- A movable stop on an upright post: it catches a sliding instrument when its clamp is loosened, and lets it swing while resting there.
- Post: stainless steel, ground to 15.96 mm.
- Above: the instrument's carriage, with a flat underside 30 mm wide round the post.
- A plate hangs from the carriage, 41 mm in front of the post's axis.
- Below: a fixed clamp, 17.5 mm under the carriage's lowest position.
- Weight to hold: 9.5 N.
- The user resets the height with a hex key; nothing should stick out to catch a sleeve.
- 150 a year, for use indoors.

The stop must grip anywhere on a smooth post and offer a flat seat. A plain ring does both, turned and bored from aluminium 6061 bar and parted off.

The bore is 16 mm, an easy slide on the post. An outside of 30 matches the carriage's width, so the carriage rests on a ring 6 mm wide between the chamfers and can turn on it. It also stays well clear of the hanging plate. At 12 mm high it fits above the clamp with 5.5 mm to spare.

One M5 thread at mid-height takes a set screw. The 7 mm wall gives the thread its length and hides a 6 mm screw about 1 mm below the surface, so nothing catches. A split collar would mark the post less, but it needs a slit and a cross hole, and 9.5 N doesn't call for that grip. All round edges are chamfered by 0.5 mm.

The part in FreeCAD (millimetres):

```python
"""Collar. It catches the instrument when its clamp is loosened."""

import FreeCAD as App
import Part
from FreeCAD import Vector

LEAD_IN = 0.5
POST_D = 16
COLLAR_D, COLLAR_H = 30, 12


def rod(d, at, way, length):
    """A round bar from a point along a direction."""
    return Part.makeCylinder(d / 2, length, at, way)


collar = Part.makeCylinder(COLLAR_D / 2, COLLAR_H)
collar = collar.cut(Part.makeCylinder(POST_D / 2, COLLAR_H))
rims = [e for e in collar.Edges if isinstance(e.Curve, Part.Circle)]
collar = collar.makeChamfer(LEAD_IN, rims)
collar = collar.cut(rod(5, Vector(0, 0, COLLAR_H / 2), Vector(1, 0, 0), COLLAR_D))

result = collar
Part.show(result)
```
